Background: a geared hip drive has a thin output bearing in a 63.5 mm bore, with the gear housing's spigot above it. One part must fix the bearing's outer ring and keep the ring gear and its key pins from dropping out.

Heights count from the bearing's upper face, toward the motor.

- Bearing outer ring: 63.5 mm outside, 59.1 inside. It must be squeezed by about 0.03 mm.
- Spigot: end face at 1.20 mm, bore 58 mm.
- Ring gear: 58 mm outside, lower face at 2.85 mm. Three 2 mm key pins on a 29.1 mm radius end level with it.
- Turning parts to clear: the bearing's inner ring, 55.2 mm across, and the seal between its rings, both at height 0; a carrier rim, 53.6 mm across, up to 1.65 mm.
- Greased, enclosed space.
- Yearly need: 2,000.

One stepped ring can do both jobs. Its flange fills the gap between bearing and spigot, and a thin collar reaches up inside the spigot to the ring gear.

The flange is drawn 1.23 mm thick for the nominal 1.20 mm gap, which gives the 0.03 mm squeeze. It touches only outside 59.6 mm diameter, on the outer ring. Further in, its underside is relieved so that it stands 0.3 mm above the bearing and cannot rub on the seal. The 55.6 mm bore clears the carrier rim by 1 mm all round.

The collar is 57.6 mm outside and stops 0.1 mm short of the ring gear. It overlaps the key pins by 0.7 mm, so they cannot fall out either.

I turn it from 7075 tube. Both flange faces are cut in one chucking, because the squeeze depends on their distance and on their being parallel. The gap itself varies by more than 0.03 mm from drive to drive, mostly with the bearing's width. So I turn the flange in thickness steps of 0.02 mm, and each drive gets the ring that comes nearest to 0.03 mm over its measured gap.

The model, in CadQuery:

```python
"""Clamp ring. z = 0 lies 7.35 mm below the bearing's upper face; z points toward the motor."""

import cadquery as cq

MAIN_OD = 63.5
MAIN_B = 6.35
MAIN_Z = 1
MAIN_NIP = 0.03
CLAMP_RING_T, CLAMP_RING_BORE, CLAMP_RELIEF_D, CLAMP_RELIEF, CLAMP_PLAY = 1.2, 55.6, 59.6, 0.3, 0.1
MAIN_TOP = MAIN_Z + MAIN_B
GEAR_Z = 10.2
RING_OD = 58

SPIGOT_END = MAIN_TOP + CLAMP_RING_T
CLAMP_RING_PROFILE = [(CLAMP_RING_BORE, MAIN_TOP + CLAMP_RELIEF), (CLAMP_RELIEF_D, MAIN_TOP + CLAMP_RELIEF), (CLAMP_RELIEF_D, MAIN_TOP - MAIN_NIP),
                      (MAIN_OD - 2 * CLAMP_PLAY, MAIN_TOP - MAIN_NIP), (MAIN_OD - 2 * CLAMP_PLAY, SPIGOT_END), (RING_OD - 4 * CLAMP_PLAY, SPIGOT_END),
                      (RING_OD - 4 * CLAMP_PLAY, GEAR_Z - CLAMP_PLAY), (CLAMP_RING_BORE, GEAR_Z - CLAMP_PLAY)]

result = (
    cq.Workplane("XZ")
    .polyline([(d / 2, z) for d, z in CLAMP_RING_PROFILE])
    .close()
    .revolve(360, (0, 0), (0, 1))
    .faces("<Z")
    .edges(cq.selectors.RadiusNthSelector(-1))
    .chamfer(0.3)
)
```
